Please design the upright board that carries a small console's top. Datum: the pedestal's vertical axis, at the upper face of the foot.

Below, the foot has a flat about 110 mm long along the wall and a mortise 70 x 20, 56 deep, with relieved corners. Above, the sub-top's underside is at 653 mm. It is 45 thick with a 70 x 20 mortise right through, and another panel lies on it. Its grain runs along the wall, and it is placed sideways by dowels in a rib. That rib, 44 wide, is glued to your board's front face, 16 mm forward of the axis, on 10 x 40 dowels at heights 60, 310 and 560, half in each piece. The wall is 42 mm behind the axis.

A hand pressing 80 N, 315 mm to one side, is the worst sideways load. Indoor humidity swings through the year. Quantity: 120 a year. The look is curved, deco.

Sideways, the board sees 80 N x 315 mm = 25 Nm. It also has to spread from a short foot to a wide seat. I use 32 mm oak with upright grain, 92 mm wide at the foot and 220 mm at the top, with hollow edges that end in 37 mm upright flats.

Its grain crosses the sub-top's, so a shoulder glued over 220 mm would fight the seasons. Each end has a tenon about 70 mm wide that takes the glue, and the shoulders only bear. The upper tenon is 44 mm long and stops 1 mm short of the panel above. It has 0.6 mm of play across its width, since the rib's dowels set the place.

The router leaves round corners, so the tenon roots are relieved. That leaves a 58 mm neck at the foot, 19.8 mm thick, at 2.3 MPa. Dowel holes are 21 mm deep and leave 11 mm behind them. Both cheeks are measured from the front face, which keeps the tenons in line.

The part in FreeCAD (millimetres):

```python
"""Pedestal board."""

import math

import FreeCAD as App
import Part
from FreeCAD import Vector

HEIGHT = 940
EDGE_R = 2  # softened edges
FIT = 0.2  # play, off each tenon
END_GAP = 1  # at the ends of tenons and dowels
TOP_T = 40
SUB_T = 45
FOOT_H = 202
PEDESTAL_H = HEIGHT - TOP_T - SUB_T - FOOT_H
FLARE_LOW, FLARE_MID, FLARE_TOP = 46, 68, 110
FLARE_MID_H, FLARE_R, FLAT_H = 425, 2300, 37
BOARD_T = 32
TENON_W, TENON_T, TENON_L = 70, 20, 55  # the board's tenons
HEAD_TENON_L = SUB_T - END_GAP  # the upper one goes through the sub-top
HEAD_TENON_PLAY = 0.6  # across its width, as the rib's dowels place the sub-top sideways
LEAD_R = 2  # lead-in on the tenons' ends
RELIEF_R = 6
DOWEL_D = 10
DOWEL_L = 40
RIB_DOWELS_Z = (60, 310, 560)
DOWEL_DEPTH = DOWEL_L / 2 + END_GAP


def tenon(shoulder, way, length, play):
    """A tenon that runs up (way 1) or down (way -1) from its shoulder, with relieved corners."""
    x = (TENON_W - play) / 2
    y = -(TENON_T - FIT) / 2
    relief_mid = shoulder + way * RELIEF_R
    relief_end = shoulder + way * 2 * RELIEF_R
    end = shoulder + way * length
    shoulder_left, shoulder_right = Vector(-x, y, shoulder), Vector(x, y, shoulder)
    relief_left, relief_right = Vector(-x, y, relief_end), Vector(x, y, relief_end)
    outline = [
        Part.LineSegment(shoulder_left, shoulder_right).toShape(),
        Part.Arc(shoulder_right, Vector(x - RELIEF_R, y, relief_mid), relief_right).toShape(),
        *Part.makePolygon(
            [relief_right, Vector(x, y, end), Vector(-x, y, end), relief_left]
        ).Edges,
        Part.Arc(relief_left, Vector(-x + RELIEF_R, y, relief_mid), shoulder_left).toShape(),
    ]
    return Part.Face(Part.Wire(outline)).extrude(Vector(0, TENON_T - FIT, 0))


def flare_arc(start, end, angle):
    """An arc that bows towards the board's middle, at an angle to its chord at both ends."""
    chord = end - start
    bow = Vector(-chord.z, 0, chord.x) * (math.tan(angle / 2) / 2)
    return Part.Arc(start, (start + end) * 0.5 + bow, end).toShape()


low = Vector(FLARE_LOW, -BOARD_T / 2, 0)
mid = Vector(FLARE_MID, -BOARD_T / 2, FLARE_MID_H)
top = Vector(FLARE_TOP, -BOARD_T / 2, PEDESTAL_H - FLAT_H)

# the upper arc leaves the lower one at a tangent; leans are from the vertical
low_angle = math.asin((mid - low).Length / 2 / FLARE_R)
low_lean = math.atan2(mid.x - low.x, mid.z - low.z)
top_lean = math.atan2(top.x - mid.x, top.z - mid.z)
top_angle = top_lean - (low_lean + low_angle)

outline = [
    flare_arc(low, mid, low_angle),
    flare_arc(mid, top, top_angle),
    *Part.makePolygon(
        [
            top,
            Vector(FLARE_TOP, -BOARD_T / 2, PEDESTAL_H),
            Vector(0, -BOARD_T / 2, PEDESTAL_H),
            Vector(0, -BOARD_T / 2, 0),
            low,
        ]
    ).Edges,
]
half = Part.Face(Part.Wire(outline)).extrude(Vector(0, BOARD_T, 0))
board = half.fuse(half.mirror(Vector(0, 0, 0), Vector(1, 0, 0))).removeSplitter()
side_edges = [e for e in board.Edges if abs(e.Vertexes[0].Z - e.Vertexes[-1].Z) > 1e-4]
board = board.makeFillet(EDGE_R, side_edges)

board = board.multiFuse(
    [
        tenon(0, -1, TENON_L, FIT),
        tenon(PEDESTAL_H, 1, HEAD_TENON_L, HEAD_TENON_PLAY),
    ]
).removeSplitter()
tenon_ends = (-TENON_L, PEDESTAL_H + HEAD_TENON_L)
lead_edges = [
    e
    for e in board.Edges
    if abs(e.CenterOfMass.x) < 1e-4
    and any(abs(e.CenterOfMass.z - z) < 1e-4 for z in tenon_ends)
]
board = board.makeFillet(LEAD_R, lead_edges)

rib_dowels = [
    Part.makeCylinder(DOWEL_D / 2, DOWEL_DEPTH, Vector(0, -BOARD_T / 2, z), Vector(0, 1, 0))
    for z in RIB_DOWELS_Z
]

result = board.cut(rib_dowels)
Part.show(result)
```
